A lead screw, 8 mm across with 8 mm lead, moves the microscope carriage of a mask aligner. Its motor holds only the rear end. Support the free end, and stop the carriage there.

Datum is the screw's axis, which runs 32 mm outside a machine wall 30 mm thick. The stop face must lie 220 mm in front of the motor bracket; the screw runs on 70 mm beyond it. The carriage's nut holder meets this face with up to 140 N. It reaches from 15 mm outside the axis to 24 mm inside it, and from 15 mm below the axis upward.

With the carriage forward, lugs of its cable arm come alongside, 15 mm and more outside the axis: one ends 24 mm below the axis, the other starts 26 mm above. The screw turns at up to 300 rpm, and no oil may drip. A sensor lead passes here and needs a tie point. 40 a year.

The screw needs a loose guide rather than a second bearing, which would fight the motor's own. A plain 8.2 mm hole leaves 0.1 mm all round and catches the screw only when it whips. Acetal runs dry on steel, so no oil is needed, and it is kinder than metal when the carriage arrives.

The block is 48 x 12 x 40 mm. Its length reaches from the wall to 16 mm beyond the axis, so the nut holder meets it across its full width. Its height, 20 mm each way from the axis, passes between the cable arm's lugs with 4 and 6 mm to spare.

As a stop it is a short bracket on the wall: 140 N x 32 mm / (40 x 12² / 6) = 4.7 N/mm², little for acetal.

Two M4 screws come through the wall into its end, 16 mm apart. An M3 thread in the front face takes a tie mount for the sensor lead. All of it is milled from plate.

The part in CadQuery (millimetres):

```python
"""Screw steady. The origin is the middle of its underside; the lead screw's axis runs along y at x = -8, z = 20.

The wall lies at the +x end, and the stop face looks along +y, toward the motor.
"""

import cadquery as cq

PITCH = {3: 0.5, 4: 0.7}
STEPPER_SCREW_D = 8  # screw's outer diameter
TIE_FOOT = 2
TIE_SADDLE = 10
WALL_IN = 170
WALL_OUT = 200
DRIVE_X = -232
SCREW_STEADY = (-WALL_OUT - (DRIVE_X - 16), 12, 40)  # size along x, y and z
MIDDLE_X = (DRIVE_X - 16 - WALL_OUT) / 2  # the part's x = 0 on the machine


def tapped(d, reach, seats):
    """Blind tapped holes for a screw that reaches so far: the thread runs 2 pitches further, and the core hole 2 more."""
    pitch = PITCH[d]
    thread = seats.circle(d / 2).extrude(-reach - 2 * pitch)
    core = seats.circle(round(d - pitch, 1) / 2).extrude(-reach - 4 * pitch)
    return thread.union(core)


length, width, height = SCREW_STEADY

steady = cq.Workplane("XY").box(length, width, height, centered=(True, True, False))

# Clearance for the lead screw
lead_bore = (
    cq.Workplane("XZ", origin=(DRIVE_X - MIDDLE_X, 0, height / 2))
    .circle((STEPPER_SCREW_D + 0.2) / 2)
    .extrude(width, both=True)
)

# Drive bracket screws, M4x20, heads sunk 18 into the wall
bracket_seats = cq.Workplane(
    "YZ", origin=(-WALL_IN - 18 - MIDDLE_X, 0, height / 2)
).pushPoints([(0, -8), (0, 8)])

# Tie mount screw, M3x8, through the mount's foot
mount_seat = cq.Workplane(
    "XZ", origin=(-241 + TIE_SADDLE - MIDDLE_X, -width / 2 - TIE_FOOT, height - 6)
).pushPoints([(0, 0)])

result = (
    steady.cut(lead_bore)
    .cut(tapped(4, 20, bracket_seats))
    .cut(tapped(3, 8, mount_seat))
)
```
